At each end of a small timing pulley something must keep a 16 mm wide belt on the teeth, which are 17 mm long and 30.6 mm across; the belt's back runs at about 33.6 mm diameter. The piece sits on a round shoulder, 24 mm in diameter, that stands 2 mm out from the end of the teeth and must keep 1 mm of its length free for holding the piece on. Once fitted, the pulley has to pass through a 38.1 mm hole, and nothing may stand beyond the shoulder's end; indoor air, dry dust, 10,000 a year.

The diameter has little freedom: above the belt's back at 33.6 mm, and below the 38.1 mm hole. I take 35.8 mm, which stands 1.1 mm over the belt and passes the hole with 1.15 mm a side.

A thin round dish is quick to blank and press from strip, so it is mild steel DC01, zinc-plated against rust. A thickness of 1 mm uses half of the shoulder and leaves the other half free for holding it.

The face stays flat out to 30.65 mm, just past the teeth, so the ends of the belt's teeth run against a plane. From there it bends on a 3 mm radius, and the rim flares outward by 18 degrees; without the bend, flat and flare would meet at 31.6 mm. A belt that wanders is led back in instead of catching on a sharp edge. The flare brings the rim's back to 1.7 mm from the teeth, still inside the 2 mm shoulder. The 24.15 mm hole slips over the shoulder with 0.075 mm a side and so keeps the rim running true.

The model, in build123d:

```python
"""Pulley flange."""

import math
from build123d import *

SHOULDER_D = 24
FLANGE_OD, FLANGE_ID, FLANGE_T, FLANGE_FLAT_D, FLANGE_FLARE, FLANGE_BEND = 35.8, SHOULDER_D + 0.15, 1, 31.6, 18, 2


def tan(angle):
    return math.tan(math.radians(angle))


def outline(corners):
    """A face inside corners (x, y) or (x, y, radius)."""
    with BuildSketch(mode=Mode.PRIVATE) as sketch:
        with BuildLine():
            Polyline([c[:2] for c in corners], close=True)
        make_face()
        for radius in sorted({c[2] for c in corners if len(c) > 2}):
            spots = [c[:2] for c in corners if c[2:] == (radius,)]
            fillet([v for v in sketch.vertices() if any(math.dist((v.X, v.Y), s) < 1e-4 for s in spots)], radius)
    face = sketch.sketch.face()
    return face if face.normal_at().Z > 0 else -face


def half_section(corners):
    """Half the section of a round piece, from corners (radius, z)."""
    return Plane.XZ * outline(corners)


def flange_faces(inner, outer):
    """The flange's belt side and its back as corners (radius, z), from one radius to another."""
    knee = FLANGE_FLAT_D / 2
    back_knee = knee - FLANGE_T * tan(FLANGE_FLARE / 2)
    return ([(inner, 0), (knee, 0, FLANGE_BEND + FLANGE_T), (outer, (outer - knee) * tan(FLANGE_FLARE))],
            [(inner, FLANGE_T), (back_knee, FLANGE_T, FLANGE_BEND), (outer, FLANGE_T + (outer - back_knee) * tan(FLANGE_FLARE))])


belt_side, back = flange_faces(FLANGE_ID / 2, FLANGE_OD / 2)
with BuildPart() as flange:
    revolve(half_section(belt_side + back[::-1]), Axis.Z)

result = flange.part
```
